- Closes a PETG media bottle, reseals it many times, and shows its first opening before the seal lets go. Touches the media.
- The neck, in depths below its flat rim (29.4 to 31.6 mm across):
  - seat bore 28.4 ±0.05 mm from 2.8 to 5.2 mm, flaring to 29.4 mm at the rim;
  - thread 37.5 mm major, 1.2 mm deep, 4.23 mm pitch, one right-hand start, from 11 to 21.6 mm;
  - bead 41.8 mm across, sloped on top from 27.2 mm, flat underside at 29.2 mm;
  - neck 39.4 mm across below the bead; shoulder from 38.5 mm.
- Tightened to 3 N m; opened by a gloved hand with 2.5 N m or less.
- 0.6 bar inside for two minutes.
- -30 to 60 °C; gamma at 25 kGy.
- No more than 24 mm above the rim, within a 68 mm square.
- 500,000 needed yearly.

One HDPE moulding does all three jobs, with no liner against the media. HDPE is soft enough to seal and to flex over the bead.

A lip 0.8 mm thick carries a 28.9 mm band, squeezed 0.25 mm a side in the seat. Tolerance, a 30% set and shrinkage at -40 °C leave only 0.03 mm, so a 0.4 mm land also presses on the rim and stops the cap.

Below a 1.1 mm slit hangs the ring, on eight bridges of 0.3 mm² that tear at about 8 × 0.303 × 26 MPa = 63 N. Six catches, 0.6 mm thick, overlap the bead by 0.7 mm and sit 0.5 mm under it. They lean inward, so opening jams them against the neck.

Each catch has a window over it for the mould's slides. The ring's upper hoop matches the circle of the catch tips, 40.4 mm, so the core can pass them. Twenty-four flutes give gloves a grip.

CAD program (build123d, mm):

```python
"""Cap; heights from the lower edge of its ring, which puts the neck's rim at RIM_Z.
HEIGHT, THREAD_TOP, THREAD_BOTTOM, BEAD_Z and CAP_Z are heights from the bottle's floor."""

import math
from build123d import *

HEIGHT = 141
THREAD_D = 37.5
PITCH = 4.23
TURNS = 2.5
THREAD_TOP = HEIGHT - 11
THREAD_BOTTOM = THREAD_TOP - TURNS * PITCH
SEAT_D = 28.4  # the seat of the seal, bored to +-0.05
BEAD_D = 41.8
BEAD_Z = 111.8
CAP_H, CROWN_Z, EDGE_Z, EDGE_R = 41.2, 40.7, 40.1, 2
CAP_D, CAP_TOP_D = 41.6, 39.6
SKIRT_D, SKIRT_Z, SKIRT_TOP, FLARE_Z = 43, 10.6, 12.8, 14.4
FLUTES, FLUTE_Z, FLUTE_WIDTH, FLUTE_DEPTH, FLUTE_RUN_OUT = 24, 21.2, 2, 0.5, 1.7
GATE_RING_D, DIMPLE_D, DIMPLE_Z, PIP_D, PIP_H = 7.2, 5.4, 40, 1.6, 0.6
SKIRT_BORE, UPPER_BORE, CEILING_Z = 39.2, 35, 38
CAP_DEPTH = 23.6  # from land to skirt; a 38-430 neck has 24 from rim to shoulder
RIM_Z = SKIRT_Z + CAP_DEPTH
CAP_Z = HEIGHT - RIM_Z
THREAD_START, THREAD_END = THREAD_BOTTOM - CAP_Z, THREAD_TOP - CAP_Z + 1.5
SQUEEZE = 0.25  # a side; outlasts 0.075 of tolerance, a set of 30% and 0.09 of shrinkage at -40 C
BAND_RISE, PLUG_LEAD, PLUG_WALL = 0.24, 0.3, 0.8  # the band strips off the core once the centre pin has left
BAND_FOOT, BAND_TOP, BAND_BOTTOM, PLUG_DEPTH = 4.3, 4.8, 4.9, 5.3  # below the rim
PLUG_R = SEAT_D / 2 + SQUEEZE - BAND_RISE
LAND_D, LAND_WIDTH, LAND_WALL = 30.6, 0.4, 0.9
RING_D, RING_BORE, RING_H, LINTEL_Z = 46.6, 42.6, 9.5, 8.1
SILL_Z = 1.5  # low, so that the catches are long enough to spring back
FLANGE_D, FLANGE_H, POST_FOOT_Z = 48.4, 1.1, 2.4
MOUTH_D = 44.8  # lead-in over the bead
WINDOWS, WINDOW_WIDTH, WINDOW_FLARE = 6, 12.4, 32  # evenly spaced
CATCH_ROOT, CATCH_TIP = 12, 8.5
CATCH_THICK, CATCH_OVERLAP, CATCH_PLAY = 0.6, 0.7, 0.5  # under the bead
CATCH_HOLLOW = 0.4  # the tip follows the bead's curve, and overlaps it from end to end
CATCH_ROOT_R, CATCH_R, CATCH_Z = RING_BORE / 2 + 0.4, BEAD_D / 2 - CATCH_OVERLAP, BEAD_Z - CATCH_PLAY - CAP_Z
BRIDGES, BRIDGE_FOOT, BRIDGE_NECK = 8, 1.9, 1.1  # 0.3 mm2 each, 63 N in all to tear
BRIDGE_R = CATCH_R - 0.1
UP = (Align.CENTER, Align.CENTER, Align.MIN)


def tan(degrees):
    return math.tan(math.radians(degrees))


def make_shell():
    """The cap above the slit: ribbed skirt, thread, plug and rim seals, and a domed top with a ringed gate dimple."""
    band_r, land_r, nose_z = PLUG_R + BAND_RISE, LAND_D / 2, RIM_Z - PLUG_DEPTH
    outside = [(CAP_TOP_D / 2, EDGE_Z), (CAP_D / 2 - 0.1, FLUTE_Z), (CAP_D / 2, FLARE_Z), (SKIRT_D / 2 - 0.05, SKIRT_TOP), (SKIRT_D / 2, SKIRT_Z)]
    bore = [(SKIRT_BORE / 2, SKIRT_Z), (THREAD_D / 2, THREAD_START), (THREAD_D / 2, THREAD_END), (UPPER_BORE / 2, THREAD_END + 5), (UPPER_BORE / 2 - 0.2, CEILING_Z)]
    land = [(land_r + LAND_WALL + 0.05, CEILING_Z), (land_r + LAND_WALL, RIM_Z + 0.5), (land_r + LAND_WIDTH, RIM_Z), (land_r, RIM_Z), (land_r - 0.05, CEILING_Z)]
    plug = [(PLUG_R + 0.05, CEILING_Z), (PLUG_R, RIM_Z - BAND_FOOT), (band_r, RIM_Z - BAND_TOP), (band_r, RIM_Z - BAND_BOTTOM),
            (band_r - PLUG_LEAD, nose_z), (PLUG_R - PLUG_WALL, nose_z), (PLUG_R - PLUG_WALL - 0.1, CEILING_Z), (0, CEILING_Z)]
    dimple = [(0, DIMPLE_Z + PIP_H), (PIP_D / 2 - 0.1, DIMPLE_Z + PIP_H), (PIP_D / 2, DIMPLE_Z), (DIMPLE_D / 2 - 1, DIMPLE_Z), (DIMPLE_D / 2, CAP_H),
              (GATE_RING_D / 2 - 0.3, CAP_H), (GATE_RING_D / 2, CROWN_Z)]
    with BuildPart() as shell:
        with BuildSketch(Plane.XZ) as section:
            with BuildLine():
                Polyline(*outside, *bore, *land, *plug, *dimple)
                TangentArc(dimple[-1], outside[0], tangent=(1, 0))
            make_face()
            roots = [(corner, 0.4) for corner in (*bore, *land, *plug[:-1]) if corner[1] == CEILING_Z]
            for corner, radius in ((outside[0], EDGE_R), (outside[2], 1.5), (outside[3], 1.5), (dimple[3], 0.8), *roots):
                fillet(section.vertices().sort_by_distance(corner)[0], radius)
        revolve(axis=Axis.Z)
        # Flutes between the grip ribs, running out above the smooth band
        with BuildPart(mode=Mode.PRIVATE) as flute:
            for d, z, depth in ((CAP_D, FLUTE_Z, 0), (CAP_D, FLUTE_Z + FLUTE_RUN_OUT, FLUTE_DEPTH), (CAP_TOP_D, CAP_H, FLUTE_DEPTH)):
                with BuildSketch(Plane.XY.offset(z)):
                    with Locations((d / 2 - depth, 0)):
                        Trapezoid(FLUTE_WIDTH + 2, 1 - FLUTE_DEPTH + depth, 45, rotation=90, align=(Align.CENTER, Align.MAX))
            loft(ruled=True)
        with PolarLocations(0, FLUTES):
            add(flute.part, mode=Mode.SUBTRACT)
    return shell.part


def make_windows():
    """The ring's windows; their sides flare for the slides."""
    depth = 6
    with BuildPart() as windows:
        with BuildSketch(Plane.XY.offset(SILL_Z)):
            with PolarLocations(CATCH_R + depth - 1.5, WINDOWS):
                Trapezoid(WINDOW_WIDTH + 2 * (depth - 1.5) * tan(WINDOW_FLARE), depth, 90 - WINDOW_FLARE, rotation=90, align=(Align.CENTER, Align.MIN))
        extrude(amount=LINTEL_Z - SILL_Z)
    return windows.part


def make_hollow():
    """The cone that hollows the inner faces of the catches."""
    with BuildPart() as hollow:
        with Locations((0, 0, SILL_Z)):
            Cone(CATCH_ROOT_R - 0.1, CATCH_R, CATCH_Z - SILL_Z, align=UP, rotation=(0, 0, 180 / WINDOWS))
    return hollow.part


def make_ring():
    """The tamper ring: two hoops joined by posts, with its catches and bridges."""
    bore_r, flange_r = RING_BORE / 2, FLANGE_D / 2
    with BuildPart() as ring:
        with BuildSketch(Plane.XZ) as section:
            Polygon((MOUTH_D / 2, 0), (flange_r, 0), (flange_r, FLANGE_H), (RING_D / 2 + 0.1, POST_FOOT_Z), (RING_D / 2, RING_H), (CATCH_R, RING_H),
                    (CATCH_R, LINTEL_Z), (bore_r - 0.1, LINTEL_Z), (bore_r, SILL_Z), align=None)
            for corner in ((flange_r, FLANGE_H), (RING_D / 2, RING_H)):
                fillet(section.vertices().sort_by_distance(corner)[0], 0.5)
        revolve(axis=Axis.Z)
        add(make_windows(), mode=Mode.SUBTRACT)
        # A catch leans inward from the sill of each window, and folds along its straight root
        with PolarLocations(CATCH_ROOT_R, WINDOWS):
            Box(2, CATCH_ROOT, SILL_Z, align=(Align.MAX, Align.CENTER, Align.MIN), mode=Mode.SUBTRACT)
        with BuildPart(mode=Mode.PRIVATE) as catch:
            for r, z, width, hollow in ((CATCH_ROOT_R, SILL_Z, CATCH_ROOT, 0), (CATCH_R, CATCH_Z, CATCH_TIP, CATCH_HOLLOW)):
                with BuildSketch(Plane.XY.offset(z)):
                    with Locations((r - hollow, 0)):
                        Trapezoid(width, CATCH_THICK + hollow, 90 - WINDOW_FLARE, rotation=-90, align=(Align.CENTER, Align.MIN))
            loft(ruled=True)
            add(make_hollow(), mode=Mode.SUBTRACT)
        with PolarLocations(0, WINDOWS):
            add(catch.part)
        # Bridges, three-cornered and thinnest at the skirt
        with BuildPart(mode=Mode.PRIVATE) as bridge:
            for z, width in ((RING_H, BRIDGE_FOOT), (SKIRT_Z, BRIDGE_NECK)):
                with BuildSketch(Plane.XY.offset(z)):
                    with Locations((BRIDGE_R - 1, 0)):
                        RegularPolygon(width / 2 + 1, 4)
            loft(ruled=True)
            Cylinder(BRIDGE_R, CAP_H, rotation=(0, 0, 180), mode=Mode.SUBTRACT)
        with PolarLocations(0, BRIDGES):
            add(bridge.part)
    return ring.part


with BuildPart() as cap:
    add(make_shell())
    add(make_ring())

result = cap.part
```
